The operator of a coil inserting machine puts tools and parts down on a tray at the front of the body. This part is the tray without its ends. The datum is the middle of the body's front face at the tray's rim, 803 mm above the floor.

- Two end cheeks close and support it. Their inner faces are 328.1 mm to each side, and they reach 211 mm forward.
- Four M6 screws enter the body 9 mm below the rim, at 242 and 208 mm to the left and 138 and 172 mm to the right. They also clamp two 10 mm thick blocks inside the tray.
- A rubber mat, 652 x 203 x 3 mm, lies flat inside.
- A door swings open below; its top is 101 mm under the rim.
- Load: a 15 kg stator in the middle.
- Bare hands touch the rim. 60 a year.

A stator in the middle loads a span of 656 mm between the cheeks. A flat 1.9 mm sheet would sag 34 mm there. With its front and back edges folded up to 22 mm, the same sheet sags about 0.4 mm and sees 147 N x 656 / 4 / 542 mm3 = 44 MPa.

So the tray is one channel of DC01, 656.2 mm long and 211 mm deep, cut by laser and folded twice. The cheeks are welded to its ends, and the whole is powder-coated.

Between the walls there is 207.2 mm. The mat has 2.1 mm free at front and back, which keeps it off the 1.9 mm bend radius, and the walls stop it from sliding out.

The back wall has four 6.6 mm holes for the body's screws. Their edges end 5.9 mm short of the bend. Two thicknesses and the inside radius, 5.7 mm, are enough to keep them round, so the laser cuts them with the outline, before folding. The upper edges are broken by 0.3 mm for the hands.

The part in build123d (millimetres):

```python
"""Tray."""

import math
from build123d import *

Y = Vector(0, 1, 0)
Z = Vector(0, 0, 1)
ADD = Mode.ADD
CUT = Mode.SUBTRACT


def both(half, middle=0):
    return middle - half, middle + half


def spot(point, way=Z, across=None):
    """A place whose z points that way, and whose x points across."""
    return Location(Plane(point, x_dir=across, z_dir=way))


THIN = 1.9
CLEAR = {3: 3.4, 4: 4.5, 5: 5.5, 6: 6.6, 8: 9, 10: 11, 12: 13.5}
EDGE_BREAK = 0.3  # on cut edges that a hand meets
WIDTH = 660
HALF = WIDTH / 2
TRAY_DEPTH = 211
TRAY_Z = 803
TRAY_RIM = 22
REST_SPREAD = 190
REST_SCREW_Z = 794
TOOL_X = -35


def sketch(corners):
    """A face through (x, y) or (x, y, radius) corners."""
    with BuildSketch(mode=Mode.PRIVATE) as face:
        Polygon(*[c[:2] for c in corners], align=None)
        for x, y, radius in (c for c in corners if len(c) > 2 and c[2]):
            fillet(face.vertices().sort_by_distance((x, y, 0))[0], radius)
    return face.sketch


def raise_face(face, start, end, plane=Plane.XY, mode=ADD):
    extrude(plane.offset(start) * face, end - start, dir=plane.z_dir, mode=mode)


def prism(corners, start, end, plane=Plane.XY, mode=ADD):
    raise_face(sketch(corners), start, end, plane, mode)


def peg(d, points, way, length, mode=ADD):
    with Locations(*[spot(p, way) for p in points]):
        Cylinder(d / 2, length, align=(Align.CENTER, Align.CENTER, Align.MIN), mode=mode)


def drill(d, points, way, depth):
    peg(d, points, way, depth, CUT)


def turn_at(before, corner, after):
    """The unit step to the left at a mitred corner, and the angle turned there."""
    a, b = (Vector(*corner[:2]) - Vector(*before[:2])).normalized(), (Vector(*after[:2]) - Vector(*corner[:2])).normalized()
    return Z.cross(a + b) / (1 + a.dot(b)), math.degrees(math.atan2(a.cross(b).Z, a.dot(b)))


def folded(path, t, start, end, plane=Plane.XY):
    """Sheet bent along a path, lying to its left; the inside radius is one thickness."""
    ends = [Z.cross(Vector(*b) - Vector(*a)).normalized() for a, b in (path[:2], path[-2:])]
    turns = [(ends[0], 0), *[turn_at(*path[k : k + 3]) for k in range(len(path) - 2)], (ends[1], 0)]
    near = [(*p, angle and (2 * t if angle > 0 else t)) for p, (_, angle) in zip(path, turns)]
    far = [(p[0] + step.X * t, p[1] + step.Y * t, angle and (t if angle > 0 else 2 * t)) for p, (step, angle) in zip(path, turns)]
    prism(near + far[::-1], start, end, plane)


def rest_screws():
    return [x for middle in both(REST_SPREAD, TOOL_X) for x in both(17, middle)]


with BuildPart() as tray:
    folded([(-TRAY_DEPTH, 0), (-TRAY_DEPTH, -TRAY_RIM), (0, -TRAY_RIM), (0, 0)], THIN, *both(HALF - THIN), Plane.YZ)
    chamfer(tray.edges().filter_by(Axis.X).group_by(Axis.Z)[-1], EDGE_BREAK)
    drill(CLEAR[6], [(x, 0, REST_SCREW_Z - TRAY_Z) for x in rest_screws()], -Y, THIN)

result = tray.part
```
